A tray that lifts cartridges to filling needles is guided by four of these, which move up and down with it. Datum: the top end of the guide bushing; z up, tray at its lowest.

- Each runs in a ball bushing of 10 bore, from z 0 to -55.
- The tray's plate has its underside at z 17, with a seat 10.2 across and 2 deep.
- An M5 countersunk screw comes down through the plate and reaches 10 past the seat.
- The stroke is 55 upward.
- The machine's deck is at z -106.
- A 5 kg load at the tray's edge bends each with 1.4 N m.
- Some oil drips. The running surface must last under rolling balls.
- 800 a year.

Balls rolling on a soft shaft would dent it, so the post is C45: turned, induction hardened, ground and hard chromed against wear and rust. It is ground to 9.97 mm, and 0.01 mm of chrome brings it to 9.99, a g6 fit in the bushing.

The length is 123 mm. The top sits in the plate's seat at z 19, and the foot stops 2 mm above the deck. There is no room for more, and every millimetre helps: at full lift the post still fills 49 of the bushing's 55 mm.

At that height 72 mm stands free. The 1.4 N m gives 15 MPa at the threaded end and a slope of about 0.001 rad.

The M5 thread in the top is 12 mm deep for 10 mm of screw. Both ends have 0.5 mm chamfers, so that the post enters bushing and seat without scraping.

The part in CadQuery (millimetres):

```python
"""Lift post, standing on its foot: z 0 here is z -104 in the brief. POST_SPAN counts from 76 below the brief's datum."""

import cadquery as cq

PITCH = {3: 0.5, 4: 0.7, 5: 0.8, 6: 1.0, 8: 1.25}  # ISO 261, coarse
LEAD_IN = 0.5
POST_D = 10
POST_SPAN = (-28, 95)


def tap(body, face, m, depth):
    """A blind thread, with the tap drill running two pitches further."""
    body = body.faces(face).workplane().hole(m, depth)
    return body.faces(face).workplane().hole(m - PITCH[m], depth + 2 * PITCH[m])


r, length = POST_D / 2 - 0.015, POST_SPAN[1] - POST_SPAN[0]  # g6 once plated

post = cq.Workplane("XY").circle(r).extrude(length).faces("|Z").edges().chamfer(LEAD_IN)
post = tap(post, ">Z", 5, 12)

result = post
```
